An arm that lifts loads swings sideways on a hinge, and this is the hinge's moving half. It must serve left and right arms alike, 20 a year.

Datum: the hinge axis, with x pointing away from the wearer and y up. The fork around it is 34 mm wide inside; its root lies 29 above the axis, with 5.5 mm corners, and slopes up from x −8 toward the wearer. Inside run two drawn-cup needle bearings, 15 × 21 × 12, and at each end a thrust washer, 24 across and 1.5 thick; 0.3 mm of end play should remain. The fork holds a 6 mm pin, 18.5 above the axis, which must end the swing at 30 degrees inward and 80 outward.

The arm is a flat bar, 30 mm high, lying parallel to the axis with its near face at x −25. Four M5 screws come through it at y ±8.5, ±9 along the axis. It brings up to 80 N m, both in its own plane and across the hinge.

The bearings should stand as far apart as the fork allows, because they take the moment as a couple. The eye is 32 mm high, and each washer sinks 0.65 mm into it, which leaves the 0.3 mm of play. The bearings' middles are then 18.7 mm apart and see 4.3 kN each at 80 N m. They share one bore of 20.97 mm, the tight fit that drawn cups need in light metal, with 4.5 mm of wall.

Two horns reach out to 21 mm, with a 7 mm slot between them for the stop pin. Its ends stop the swing at exactly −30 and 80 degrees, so no further stop is needed.

The foot has a groove 30.1 mm wide and 2 deep. Its lips key the bar, so a torque in the bar's plane isn't left to the four screws, whose threads are 9 mm deep. I mill the eye's outline from 7075-T6, half from each face, but finish the bearings' bore right through from one, so that both stand in line. The groove and the threads are cut from the foot's side, in a third clamping. It is symmetrical along its axis and fits either arm when turned over.

The model, in CadQuery:

```python
"""Abduction eye. Its axis is z; x points outward and y up. The shoulder arm lies in the groove of its foot."""

import math
import cadquery as cq

EYE_OUT = 24
RANGES = {"elevation": (-10, 55), "protraction": (-35, 43), "fold": (30, 155), "swing": (-115, 90), "abduction": (-30, 80),
          "shoulder": (-25, 155), "elbow": (5, 130), "slide": (-15, 15), "roll": (-25, 115)}  # from stop to stop; this hinge is "abduction"
LEAD_IN = 0.3
ARM_W = 30
ARM_OUT = -1
HINGE_BEARING, THRUST_WASHER, END_PLAY = (15, 21, 12), (15.2, 24, 1.5), 0.3  # HK1512
NEEDLE_SEAT = HINGE_BEARING[1] - 0.03  # R6, as drawn cups ask in light metal
EYE_R, EYE_H, HORN_R, HORN_ARC, EYE_FOOT_W = 15, 32, 21, 24, 36
FORK_GAP = 34
THRUST_SINK = THRUST_WASHER[2] - (FORK_GAP - EYE_H - END_PLAY) / 2
DOWEL_D = 6
DOWEL_R = 18.5
EYE_HOLES = [(x, y) for x in (-9, 9) for y in (-8.5, 8.5)]


def polar(radius, angle):
    return radius * math.cos(math.radians(angle)), radius * math.sin(math.radians(angle))


def leave_circle(radius, start, end):
    """The point at which a line from inside a circle about the origin leaves it."""
    dx, dy = end[0] - start[0], end[1] - start[1]
    a = dx**2 + dy**2
    b = start[0] * dx + start[1] * dy
    c = start[0]**2 + start[1]**2 - radius**2
    t = (-b + math.sqrt(b**2 - a * c)) / a
    return start[0] + t * dx, start[1] + t * dy


def dowel_slot(stops):
    """The curved slot between the horns, in which the fork's dowel runs."""
    play = math.degrees(0.5 / DOWEL_R)
    first, last = stops[0] + play, stops[1] - play
    middle = (first + last) / 2
    r = (DOWEL_D + 1) / 2

    def tip(angle, way):
        x, y = polar(DOWEL_R, angle)
        dx, dy = polar(r, angle + way * 90)
        return x + dx, y + dy

    return (
        cq.Workplane("XY")
        .moveTo(*polar(DOWEL_R + r, first))
        .threePointArc(polar(DOWEL_R + r, middle), polar(DOWEL_R + r, last))
        .threePointArc(tip(last, 1), polar(DOWEL_R - r, last))
        .threePointArc(polar(DOWEL_R - r, middle), polar(DOWEL_R - r, first))
        .threePointArc(tip(first, -1), polar(DOWEL_R + r, first))
        .close()
        .extrude(EYE_H / 2 + 1, both=True)
    )


def bearing_seats():
    """One bore for both needle bearings, with a recess at each end for a thrust washer."""
    floor = EYE_H / 2 - THRUST_SINK
    bore_r = NEEDLE_SEAT / 2
    recess_r = (THRUST_WASHER[1] + 0.2) / 2
    return (
        cq.Workplane("XZ")
        .polyline([
            (0, -EYE_H / 2), (recess_r, -EYE_H / 2), (recess_r, -floor),
            (bore_r + LEAD_IN, -floor), (bore_r, -floor + LEAD_IN),
            (bore_r, floor - LEAD_IN), (bore_r + LEAD_IN, floor),
            (recess_r, floor), (recess_r, EYE_H / 2), (0, EYE_H / 2),
        ])
        .close()
        .revolve(360, (0, 0), (0, 1))
    )


seat = ARM_OUT - EYE_OUT
half = EYE_FOOT_W / 2
stops = (90 - RANGES["abduction"][1], 90 - RANGES["abduction"][0])
horn = polar(HORN_R, stops[0] - HORN_ARC)
horn_root = leave_circle(EYE_R, polar(EYE_R - 1, stops[0] - 72), horn)

# A bearing eye with two horns, grown from its foot
eye = (
    cq.Workplane("XY")
    .moveTo(seat - 2, -half)
    .lineTo(seat + 9, -half)
    .lineTo(*polar(EYE_R, -80))
    .threePointArc(polar(EYE_R, -60), horn_root)
    .lineTo(*horn)
)
for k in range(5):
    eye = eye.lineTo(*polar(HORN_R - 0.5, stops[0] + (stops[1] - stops[0]) * k / 4))
eye = (
    eye.lineTo(seat + 9, half)
    .lineTo(seat - 2, half)
    .close()
    .extrude(EYE_H / 2, both=True)
    .cut(dowel_slot(stops))
)

groove = cq.Workplane("YZ", origin=(seat - 5, 0, 0)).rect(ARM_W + 0.1, 40).extrude(5)
screw_holes = (
    cq.Workplane("YZ", origin=(seat, 0, 0))
    .pushPoints([(y, x) for x, y in EYE_HOLES])
    .circle(5 / 2)
    .extrude(9)
)

result = eye.cut(groove).cut(bearing_seats()).cut(screw_holes)
```
